Water sucked through a pool cleaner turns this wheel, which drives the head's walking gear with about 0.03 N m at 750 rpm. It sits on a 5.9 mm shaft in a chamber 32 mm wide and 31 mm in radius, between bush flanges that stand 1 mm in from each side; a jet 16 mm thick enters between 9 and 25 mm from the axis at 2.7 m/s, and a 2 x 10 mm slotted spring pin across the shaft, 12.4 mm from the chamber's middle, takes the torque. Stones up to 6 mm come with the water and must get past; 30,000 wheels are needed each year.

Stones set the diameter. At 48 mm the wheel leaves 7 mm to the chamber's wall, more than the 6 mm stones, and still reaches across nearly the whole jet.

Eight paddles, 2 mm thick and bowed by about 3 mm, stand on both sides of a 2 mm disc in the middle. The disc ties them together and gives the mould its parting plane. The paddles are 30 mm wide over both sides, so the side gaps are 1 mm.

The 11 mm hub is 29.2 mm long and runs between the bush flanges with 0.4 mm at each end. One end has an open slot 2.5 mm wide. The wheel slides along the shaft onto its cross pin, and is driven without a key or glue. A 2 mm spring pin is 2.3 to 2.4 mm thick before it is driven in, and its ends, which stand 2 mm out of the shaft, open again toward that size. A 2.2 mm slot would be up to 0.2 mm too narrow for them; this one leaves at least 0.1 mm.

Acetal keeps its size in water and is tough enough for knocks from stones. Two core pins form the 6 mm bore and meet in the middle, where it is narrowest and centres on the shaft.

The model, in build123d:

```python
"""Rotor. Cupped paddles on both sides of a disc; it turns clockwise about z. A slot in the hub takes the shaft's pin."""

from math import radians, tan
from build123d import *

DRAFT = 0.6  # ribs, bores and hidden walls
PLAY = 0.3  # on the diameter of moulded running fits
HOUSING_W = 32
ROTOR_R = 24
ROTOR_HUB_D = 11
PADDLES, PADDLE_T, PADDLE_ROOT, PADDLE_CUP = 8, 2, 11, 2.5
SHAFT_D = 5.9  # it keeps its running play in the 6 mm bushes once they are pressed in
CROSS_PIN_D = 2
STACK_PLAY = 0.3
BUSH_L = 8
BUSH_FLANGE_T = 1
SPACER_T = 1.6
ECCENTRIC_L = 6.6
DISC_T = 3
WORM_L = 12.5
DUCT = HOUSING_W / 2
BOSS_X = DUCT + BUSH_L - BUSH_FLANGE_T
ECCENTRIC_X = BOSS_X + PLAY
WORM_X = ECCENTRIC_X + ECCENTRIC_L + DISC_T
LEG_X, BACK_LEG_X = [x + ECCENTRIC_L / 2 for x in (ECCENTRIC_X, WORM_X + SPACER_T)]


def slope(degrees_):
    return tan(radians(degrees_))


def turned(points, rounds=()):
    """The solid that the outline (r, z) sweeps about z; rounds: (number of a corner, radius)."""
    with BuildPart() as body:
        with BuildSketch(Plane.XZ) as section:
            with BuildLine():
                Polyline(points, close=True)
            make_face()
            for corner, radius in rounds:
                fillet(section.vertices().sort_by_distance((*points[corner], 0))[0], radius)
        revolve(axis=Axis.Z)
    return body.part


def waisted(d, length):
    """A bore along z that two core pins form, narrowest where they meet."""
    mouth = d / 2 + length / 2 * slope(DRAFT)
    return turned([(0, -length / 2), (mouth, -length / 2), (d / 2, 0), (mouth, length / 2), (0, length / 2)])


ROTOR_HUB_L = HOUSING_W - 2 * BUSH_FLANGE_T - 0.8
PIN_SLOT = CROSS_PIN_D + 0.5  # the spring pin's ends open to as much as 2.4 mm outside the shaft
WORM_END, BACK_END = WORM_X + WORM_L + DISC_T, BACK_LEG_X + ECCENTRIC_L / 2 + DISC_T + STACK_PLAY
CROSS_PINS = [ROTOR_HUB_L / 2 - CROSS_PIN_D - 0.2, *[side * (x - CROSS_PIN_D / 2) for side, x in ((1, WORM_X), (-1, WORM_X), (-1, BACK_END), (1, WORM_END))]]  # along the shaft

with BuildSketch() as paddle:
    with BuildLine() as spine:
        ThreePointArc((PADDLE_ROOT, 0), ((PADDLE_ROOT + ROTOR_R) / 2 - 1, -PADDLE_CUP), (ROTOR_R - PADDLE_T / 2 - 0.2, 1))
    SlotArc(spine.line.edge(), PADDLE_T)
with BuildPart() as rotor:
    Cylinder(ROTOR_R, PADDLE_T)
    with BuildSketch():
        with PolarLocations(0, PADDLES):
            add(paddle.sketch)
    extrude(amount=DUCT - 1, both=True, taper=DRAFT)
    with BuildSketch():
        Circle(ROTOR_HUB_D / 2)
    extrude(amount=ROTOR_HUB_L / 2, both=True, taper=DRAFT)
    add(waisted(SHAFT_D + 0.1, ROTOR_HUB_L), mode=Mode.SUBTRACT)
    with BuildSketch(Plane.XY.offset(CROSS_PINS[0] - PIN_SLOT / 2 - 0.6)):
        Rectangle(PIN_SLOT, ROTOR_HUB_D + 1)
    extrude(amount=5, taper=-DRAFT, mode=Mode.SUBTRACT)

result = rotor.part
```
